A removable wing panel needs one member that carries its bending and also plugs it into the centre wing. Distances run outward from the aircraft's centreline: the panel starts at 520 mm, where the centre wing offers a round bore of 25.575 mm that is open all the way inward; an M4 lock screw enters that bore from above at 500 mm and threads into an aluminium plug, 23.3 mm across and 12 mm long, that is bonded inside the member there, and ribs hold the member up to 1,115 mm, where a plywood web is spliced into its end and carries on to the tip. At 3.8 g the panel's lift is 281 N, centred 452 mm beyond the joint, and a factor of 1.5 on yield is wanted; two per aircraft make 80 a year.

Lift and lever give 281 × 0.452 = 127 N m at the joint. A 25.4 x 1 mm tube of 7075-T6 slides into the bore with 0.175 mm of play and has a section modulus of 450 mm³: 282 MPa.

It reaches 200 mm into the centre wing, so the bore resists the moment with a pair of forces of about 635 N; half the length would double them. At the lock screw, 20 mm inside, 114 N m is left, but the 4.5 mm hole lies in the most stressed wall. The stress beside it is about 307 MPa, which against some 500 still leaves 1.6 on nominal stress. The very edge of the hole sees more, so the joint needs a load test.

One tube serves as joiner and spar, so no splice sits at the highest moment. It is sawn to 795 mm. Both ends get a 0.5 mm chamfer on the lathe, so that it enters bore and ribs without scraping.

CAD program (FreeCAD, mm):

```python
"""Outer spar."""

import FreeCAD as App
import Part
from FreeCAD import Vector

LEAD_IN = 0.5
CLEAR = {3: 3.4, 4: 4.5, 5: 5.5, 6: 6.6}  # clearance holes
JOINT_Y = 520
OUTER_SPAR_D = 25.4
OUTER_SPAR_WALL = 1.0
JOINER = 200
OUTER_RIB_Y = {"A": 740, "B": 930, "C": 1115, "D": 1400}  # outboard faces
BOOM_Y = 500


def rod(start, end, d):
    """A round bar between two points."""
    way = Vector(*end) - Vector(*start)
    return Part.makeCylinder(d / 2, way.Length, Vector(*start), way)


def tube(d, wall, start, end):
    return rod(start, end, d).cut(rod(start, end, d - 2 * wall))


def lead_in(part, d, size=LEAD_IN):
    """Chamfers the round edges of that diameter."""
    edges = [e for e in part.Edges if isinstance(e.Curve, Part.Circle) and abs(2 * e.Curve.Radius - d) < 0.01]
    return part.makeChamfer(size, edges)


spar = tube(OUTER_SPAR_D, OUTER_SPAR_WALL, (0, JOINT_Y - JOINER, 0), (0, OUTER_RIB_Y["C"], 0))
spar = lead_in(spar, OUTER_SPAR_D)
spar = spar.cut(rod((0, BOOM_Y, 0), (0, BOOM_Y, OUTER_SPAR_D), CLEAR[4]))

result = spar
Part.show(result)
```
